- The body of a hub that turns about a vertical pin and carries a console arm.
- Datum: the pin's axis and the middle of the hub's height.
- A 12 mm plate closes each end; the plates' outer faces are 124 mm apart.
- Inside: a 30 mm pin, and from each plate a bush of 34 mm that projects 12 mm.
- The arm, 60 mm square, joins one side.
- A fixed bracket face stands 40 mm from the axis. The hub turns about 39° in front of it, and this piece must not touch.
- Load from the arm: 290 N m, bending the hub in a vertical plane.
- Indoors, splashed. 120 a year.

The arm is square, so a square tube gives it a flat side to weld to; a round one would need the arm's end shaped to fit. I use 60 x 60 x 4 hollow section in S235, sawn to the 100 mm left between the end plates. Nothing is machined, because the plates hold the bushes.

Inside there are 52 mm, so the 34 mm bushes have 9 mm of room all round.

The section's modulus, with its rounded corners, is 14,900 mm³, and 290 N m bends it with 19 MPa. The 4 mm wall is chosen for sound welds more than for strength.

The section's corners are rounded to 6 mm and lie 39.9 mm from the axis, so the tube just turns past the bracket. A 70 mm square would catch.

The model, in CadQuery:

```python
"""Hub tube."""

import cadquery as cq

TUBE_CORNER = 1.5  # outside corner radius of hollow sections, in walls
ARM_PLATE_T = 12
ARM_W, ARM_H, ARM_WALL = 60, 60, 4
HUB_H = 124


def hollow_bar(w, h, wall, length):
    """A cold-formed hollow section along x, about its middle."""
    outer = (
        cq.Workplane("YZ")
        .rect(w, h)
        .extrude(length / 2, both=True)
        .edges("|X")
        .fillet(TUBE_CORNER * wall)
    )
    inner = (
        cq.Workplane("YZ")
        .rect(w - 2 * wall, h - 2 * wall)
        .extrude(length / 2, both=True)
        .edges("|X")
        .fillet((TUBE_CORNER - 1) * wall)
    )
    return outer.cut(inner)


result = hollow_bar(ARM_W, ARM_H, ARM_WALL, HUB_H - 2 * ARM_PLATE_T)
```
